Design the shield round the outer side of a harvester head's right feed roller. It takes the knocks when the head is pushed between trees, and it keeps branches off the roller and its motor.

Datums are the roller's axis and the arm's face, on which the motor is bolted. The roller is 400 mm over its studs and runs from 111 to 244 mm in front of that face. A 12 mm flange plate on the face carries the shield from inside; its rim will be cut to your shape.

A knife sweeps past 234 mm above the roller's axis. Outward, stay within 300 mm of the axis so that the open head keeps to its width. Bark and chips must not pack up inside. 300 a year.

Tree trunks and stones scrape along this part, so it is 10 mm wear plate of 450 HB. Such steel does not like tight folds. I cut the blank by laser and roll it to a generous 140 mm inside radius, 14 times its thickness.

The section is a flat of 80 mm, a 42 degree bend on each side and a straight end of 78 mm. It spans about 110 degrees round the axis. The inside stays 24 to 35 mm off the studs, and the outside lies 234 mm from the axis. The upper end reaches just under 200 mm above the axis, below the knife.

Lengthwise it starts 10 mm behind the arm's face, so the flange plate can be welded inside it, and ends 6 mm short of the roller's front. Three windows let bark fall out and save weight. The upper front corner is cut back, so the shield covers about 95 degrees of the roller at its back and only about 60 at its front; above that the studs are open to branches. That misses the brief, and the knife does not ask for it: left whole, the corner ends 198 mm above the axis, 36 mm below the knife. The blank must keep this corner, rounded to 35 mm like the lower front one.

The model, in FreeCAD:

```python
"""Right guard. x runs up, y from the roller toward the arm, z inward from the outer face; the roller's axis lies at x = 0, z = 234, and the arm's face at y = -80."""

import math
import FreeCAD as App
import Part
from FreeCAD import Vector

GUARD_T = 10
GUARD_FLAT = 40
GUARD_RADIUS = 140
GUARD_ANGLE = 42
GUARD_END = 78
GUARD_Y = (-70, -318)


def outline(*corners):
    """A plate with a closed outline: (x, y) is a sharp corner, (x, y, r) a rounded one."""
    points = [Vector(c[0], c[1], 0) for c in corners]
    plate = Part.Face(Part.makePolygon(points + points[:1])).extrude(Vector(0, 0, GUARD_T))
    for corner in corners:
        if len(corner) == 3:
            middle = Vector(corner[0], corner[1], GUARD_T / 2)
            plate = plate.makeFillet(corner[2], [e for e in plate.Edges if (e.CenterOfMass - middle).Length < 1e-3])
    return plate


def oblong(x0, y0, x1, y1, r):
    return outline((x0, y0, r), (x1, y0, r), (x1, y1, r), (x0, y1, r))


def neutral(radius, t):
    return 0.38 if radius <= t else 0.43 if radius <= 3 * t else 0.5


def allowance(angle, radius, t):
    return math.radians(abs(angle)) * (radius + neutral(radius, t) * t)


GUARD_BEND = allowance(GUARD_ANGLE, GUARD_RADIUS, GUARD_T)

hand = 1
back, front = (hand * y for y in GUARD_Y)
knee, end = GUARD_FLAT + GUARD_BEND, GUARD_FLAT + GUARD_BEND + GUARD_END


def flat_guard():
    """x runs up round the roller; the upper front corner is cut back."""
    flat = outline((-end, back, 15), (end, back, 15), (end, back - 62 * hand, 20), (GUARD_FLAT, front), (-end, front, 35))
    for x, half, length in ((0, 20, 135), (-knee - 42, 18, 135), (knee + 22, 15, 44)):
        flat = flat.cut(oblong(x - half, back - 45 * hand, x + half, back - (45 + length) * hand, 8))
    return flat


def folded(flat):
    """The flat sheet bent up at both sides; the lines run along y, and the sheet stays flat at x = 0."""
    def strip(a, b):
        return flat.common(Part.makeBox(b - a, 1000, 3 * GUARD_T, Vector(a, -500, -GUARD_T)))

    def cross(x, y0, y1):
        return Part.makePolygon([Vector(x, y0, 0), Vector(x, y1, 0), Vector(x, y1, GUARD_T), Vector(x, y0, GUARD_T), Vector(x, y0, 0)])

    upper = Vector(GUARD_FLAT, 0, GUARD_T + GUARD_RADIUS)
    lower = Vector(-GUARD_FLAT, 0, GUARD_T + GUARD_RADIUS)
    up, down = Vector(0, -1, 0), Vector(0, 1, 0)

    # upper bend: its front edge runs on along the cut corner
    slope = (back - 62 * hand - front) / (end - GUARD_FLAT)
    sections = []
    for k in range(7):
        section = cross(GUARD_FLAT, front + slope * GUARD_BEND * k / 6, back + 10 * hand)
        section.rotate(upper, up, GUARD_ANGLE * k / 6)
        sections.append(section)
    upper_bend = Part.makeLoft(sections, True, False)
    # trim the bend flush with the back edge
    upper_bend = upper_bend.cut(Part.makeBox(200, 20, 200, Vector(0, min(back, back + 20 * hand), -10)))

    lower_bend = Part.Face(cross(-GUARD_FLAT, front, back)).revolve(lower, down, GUARD_ANGLE)

    upper_end = strip(knee, end + 10)
    upper_end.translate(Vector(-GUARD_BEND, 0, 0))
    upper_end.rotate(upper, up, GUARD_ANGLE)

    lower_end = strip(-end - 10, -knee)
    lower_end.translate(Vector(GUARD_BEND, 0, 0))
    lower_end.rotate(lower, down, GUARD_ANGLE)

    middle = strip(-GUARD_FLAT, GUARD_FLAT)
    return middle.multiFuse([upper_bend, upper_end, lower_bend, lower_end]).removeSplitter()


result = folded(flat_guard())
Part.show(result)
```
